On the output end of a strain wave reducer, a cover has to close the gearing, hold a shaft bearing and present a face to the robot's next link. Measure outward from the output gear's end face.

- Output gear: 50 mm across, 6 mm thick. The cover centres on it. An O-ring in its end face, 37.5 mm inside and 0.6 mm thick, seals against the cover. Behind the gear, a ring has twelve M3 threads on a 44 mm circle, 30 degrees apart. Four, at 90 degrees, are for screws that keep the unit closed; the link's bolts use the other eight.
- A flexing gear inside ends at 0 and is up to 36 mm across; it must run free.
- Shaft bearing: 32 mm outside, from 1 to 8 mm, pushed outward with 119 N. The cover locates it.
- Shaft seal 20 x 30 x 4.5 mm; the shaft ends at 13 mm.
- Link: 54 mm pilot bore, 36.5 mm opening, flat face.
- It passes on 54 N m and 74 N m of tilt, turns at up to 74 rpm, and is needed 3,000 times a year.

Each M3 screw clamps with about 3.3 kN under a small head, so the cover is C45 steel, which needs no washers. It is turned from bar, with skirt, bearing seat and seal seat in one chucking: the shaft then runs true to the gear. Nickel plating keeps off rust.

A skirt 2.5 mm deep fits closely over the gear's 50 mm outside and brings the cover to the link's 54 mm. The link's face lies at 5.5 mm. Four of the twelve holes are counterbored 3.3 mm deep, so the 3 mm screw heads stay below that face, with 2.2 mm of steel under them.

A pocket 36.5 mm wide and 2 mm deep clears the flexing gear. The 32 mm bore starts there and ends in a ledge at 8 mm, which stops the bearing against its push. A 36 mm hub carries on to 13 mm, flush with the shaft, and takes the seal in a 30 mm bore.

CAD program (CadQuery, mm):

```python
"""Cover B. z = 0 is the face that seats on the circular spline."""

import cadquery as cq

EDGE = 0.3
LEAD_IN = 0.5
HOLE_EDGE = 0.2
BOLT_HOLE = 3.5
HOLE_MOUTH = BOLT_HOLE + 2 * HOLE_EDGE
OUTPUT_PCD = 44
OUTPUT_HOLES = 12
OUTPUT_ANGLE = 180 / OUTPUT_HOLES
CAP_SCREWS = 4
CAP_ANGLE = 180 / CAP_SCREWS
CAP_BORE = 6
CAP_SINK = 3.3
BEARING_D = 32  # J6, for a 6804 bearing
BEARING_W = 7
SEAL_D = 30  # H8, for a lip seal 20 x 30 x 4.5, pressed in flush with the hub's end
COVER_A_FLOOR = 4
HUB_D = 36
RIM_T = 2.4
OUTER_W = 14.1
INNER_PROUD = 1
SPLINE_D = 50
SPLINE_W = 6
COVER_B_D = 54  # h7 pilot for the driven link
COVER_B_W = 8
SKIRT_H = 2.5
HUB_B_H = 7.5
CLEAR_D = 36.5  # room for the flexspline's mouth
CLEAR_DEPTH = 2
COVER_A_X = 12
FLEX_X = COVER_A_X + COVER_A_FLOOR
OUTER_X = FLEX_X + RIM_T
SPLINE_X = OUTER_X + OUTER_W + INNER_PROUD
COVER_B_X = SPLINE_X + SPLINE_W
BEARING_B_X = 40.5
SEAT_B_Z = BEARING_B_X + BEARING_W - COVER_B_X
FACE_B_Z = COVER_B_W - SKIRT_H  # the output face, in cover B


def chamfered(*corners):
    """An outline of (r, z) points from corners (r, z) or (r, z, chamfer)."""
    points = []
    for before, corner, after in zip(corners[-1:] + corners[:-1], corners, corners[1:] + corners[:1]):
        here = cq.Vector(corner[:2])
        if len(corner) == 2:
            points.append(corner)
        else:
            points += [(here + (cq.Vector(other[:2]) - here).normalized() * corner[2]).toTuple()[:2] for other in (before, after)]
    return points


end = FACE_B_Z + HUB_B_H
cover = (
    cq.Workplane("XZ")
    .polyline(chamfered(
        (CLEAR_D / 2, 0), (SPLINE_D / 2, 0), (SPLINE_D / 2, -SKIRT_H, EDGE), (COVER_B_D / 2, -SKIRT_H, LEAD_IN), (COVER_B_D / 2, FACE_B_Z, LEAD_IN),
        (HUB_D / 2, FACE_B_Z), (HUB_D / 2, end, LEAD_IN), (SEAL_D / 2, end, EDGE), (SEAL_D / 2, SEAT_B_Z), (BEARING_D / 2, SEAT_B_Z),
        (BEARING_D / 2, CLEAR_DEPTH, EDGE), (CLEAR_D / 2, CLEAR_DEPTH)))
    .close()
    .revolve(360, (0, 0, 0), (0, 1, 0))
)
cover = (
    cover.copyWorkplane(cq.Workplane("XY", origin=(0, 0, FACE_B_Z)))
    .polarArray(OUTPUT_PCD / 2, OUTPUT_ANGLE, 360, OUTPUT_HOLES)
    .cskHole(BOLT_HOLE, HOLE_MOUTH, 90)
)
cover = (
    cover.copyWorkplane(cq.Workplane("XY", origin=(0, 0, FACE_B_Z)))
    .polarArray(OUTPUT_PCD / 2, CAP_ANGLE, 360, CAP_SCREWS)
    .cskHole(CAP_BORE, CAP_BORE + 2 * HOLE_EDGE, 90, CAP_SINK)
)

result = cover
```
